This pad backs the 8 mm aluminium side of a sealed hull where a track pod and its drive bolt on from outside. Forty a year. The hull stands on its pods: this one pushes the pad up with 8 kN and pulls 5.7 kN fore and aft.

x is from the pod's middle, z from the ground.
- Pod: M12 at x -253.5, -53.5, 146.5, 346.5, z 692; also at x -253.5 and 346.5, z 242 and 336. 16 mm dowels at those two x, z 289.
- Drive: axis x -474, z 375, needs a 204 opening; six M12 on a 274 circle at -30, -10, 10, 150, 170, 190°; M12 at x -580, -474, -324, z 695, and x -624, -324, z 223. Dowels at (-399, 695), (-574, 230).
- Tow eye, at the two rear pads only: M10 at x -608 and -639, z 586 and 625.
- At the two front pads, an M6 thread for a cover's bolt runs through the side at (-636, 686).
- An 8 mm cross wall lands at x -290.
- An M16 hose union passes the side at (-246, 425), and must stay clear.

Room: x -652 to 380, z 201 to 720, where the deck's beams pass.

Eight millimetres of aluminium is too little thread for M12, so the pad is 20 mm 5052, welded inside the skin. Tapped together they give 28 mm of thread. Drilling, tapping and reaming wait until after welding, because the weld would pull the holes out of line. The dowels then carry the track's pull and line the pod up with its drive.

The laser cuts the outline to follow the bolts. Behind the drive it is a broad field. Over the pod it is an arch, with a top strip 48 high and a front leg 37 wide that broadens to 57 where the lower bolts and dowel sit. The open arch saves about 14 kg a pad. A window above the drive leaves a 60 mm strip where the cross wall lands.

A 9 mm hole, cut with the outline, lets the tap for the cover's bolt run out; the bolt itself ends 1 mm short of the pad. The model shows the tow eye's threads in every pad, and all four are cut as the same piece. Only the two rear pads are drilled for them: at the front, after welding, the drill would pierce the sealed skin.

The model, in CadQuery:

```python
"""Pod pad, drawn flat: x from the pod's middle, y up from the ground (the brief's z), z through the thickness."""

import math
from itertools import product as grid
import cadquery as cq

BOTH = (-1, 1)
CLEAR = {3: 3.4, 4: 4.5, 5: 5.5, 6: 6.6, 8: 9, 10: 11, 12: 13.5, 14: 15, 16: 17, 20: 21}
DOWEL_D = 16
POD_XS = {"front": 748, "rear": -692}
SPROCKET_AT = (-474, 375)
FRAME_X0 = -232
FRAME_X1 = 325
FRAME_MID = (FRAME_X0 + FRAME_X1) / 2
POD_PAD_T, POD_PAD_X0, POD_PAD_X1, POD_PAD_Z0, POD_PAD_Z1 = 20, -651, 372, 208, 716
POD_PAD_WINDOW = (-592, -325, 497, 668, 20)
POD_PAD_ARCH = [(-222, POD_PAD_Z0, 5), (-222, 360, 10), (-265, 385, 20), (-265, 668, 20), (335, 668, 20), (335, 385, 20), (315, 360, 10), (315, POD_PAD_Z0, 5)]
COVER_SCREWS = [(-55, 686), (112, 686), (-272, 686), (-272, 460), (-272, 238), (-112, 238), (48, 238)]
TOW_M = 10
TOW_BOLT_DX = 31
TOW_BOLT_DZ = 39
TOW_REAR = (-1300, 586)
MOUNT_M = 12
MOUNT_BOLTS = [(x, 692) for x in (-300, -100, 100, 300)] + list(grid((-300, 300), (242, 336)))
MOUNT_DOWELS = [(s * 300, 289) for s in BOTH]
FLANGE_PCD = 274
FLANGE_TILT = -10
FLANGE_ANGLES = [half + step for half in (0, 180) for step in (-20, 0, 20)]
DRIVE_BOLTS = [(-106, 320), (0, 320), (150, 320), (150, -152), (-150, -152)]
DRIVE_DOWELS = [(75, 320), (-100, -145)]
DRIVE_WAY = 204


def polar(radius, angle, about=(0, 0)):
    return about[0] + radius * math.cos(math.radians(angle)), about[1] + radius * math.sin(math.radians(angle))


def plate(corners, thickness):
    """A plate with corners (x, y, radius)."""
    body = cq.Workplane("XY").polyline([(x, y) for x, y, _ in corners]).close().extrude(thickness)
    for radius in sorted({r for _, _, r in corners}):
        points = [(x, y) for x, y, r in corners if r == radius]
        body = body.edges("|Z").filter(
            lambda e: any(math.dist((e.Center().x, e.Center().y), p) < 0.01 for p in points)
        ).fillet(radius)
    return body


FLANGE_HOLES = [polar(FLANGE_PCD / 2, a + FLANGE_TILT) for a in FLANGE_ANGLES]
POD_BOLTS = [(FRAME_MID + x, z) for x, z in MOUNT_BOLTS] + [(SPROCKET_AT[0] + x, SPROCKET_AT[1] + z) for x, z in DRIVE_BOLTS + FLANGE_HOLES]  # tapped through side and pad in one, so that a bolt's sealant shuts the outer skin
POD_DOWELS = [(FRAME_MID + x, z) for x, z in MOUNT_DOWELS] + [(SPROCKET_AT[0] + x, SPROCKET_AT[1] + z) for x, z in DRIVE_DOWELS]  # reamed from one jig after welding: they line a pod up with its sprocket, and carry the track's pull
TOW_HOLES = list(grid((0, TOW_BOLT_DX), (0, TOW_BOLT_DZ)))
REAR_TOW_BOLTS = [(TOW_REAR[0] - x, TOW_REAR[1] + z) for x, z in TOW_HOLES]

rear_foot, front_foot = (POD_PAD_X0, POD_PAD_Z0, 5), (POD_PAD_X1, POD_PAD_Z0, 5)
front_top, rear_top = (POD_PAD_X1, POD_PAD_Z1, 5), (POD_PAD_X0, POD_PAD_Z1, 5)
x0, x1, z0, z1, window_r = POD_PAD_WINDOW
window = (
    cq.Workplane("XY")
    .box(x1 - x0, z1 - z0, POD_PAD_T, centered=False)
    .edges("|Z").fillet(window_r)
    .translate((x0, z0, 0))
)

result = (
    plate([rear_foot, *POD_PAD_ARCH, front_foot, front_top, rear_top], POD_PAD_T)
    .cut(window)
    .faces(">Z").workplane(origin=(0, 0, POD_PAD_T))
    .pushPoints([SPROCKET_AT]).hole(DRIVE_WAY)
    .pushPoints([(COVER_SCREWS[1][0] - POD_XS["front"], COVER_SCREWS[1][1])]).hole(CLEAR[8])  # room for the tap that cuts a side cover's thread in the skin
    .pushPoints(POD_BOLTS).hole(MOUNT_M)
    .pushPoints([(x - POD_XS["rear"], z) for x, z in REAR_TOW_BOLTS]).hole(TOW_M)
    .pushPoints(POD_DOWELS).hole(DOWEL_D)
)
```
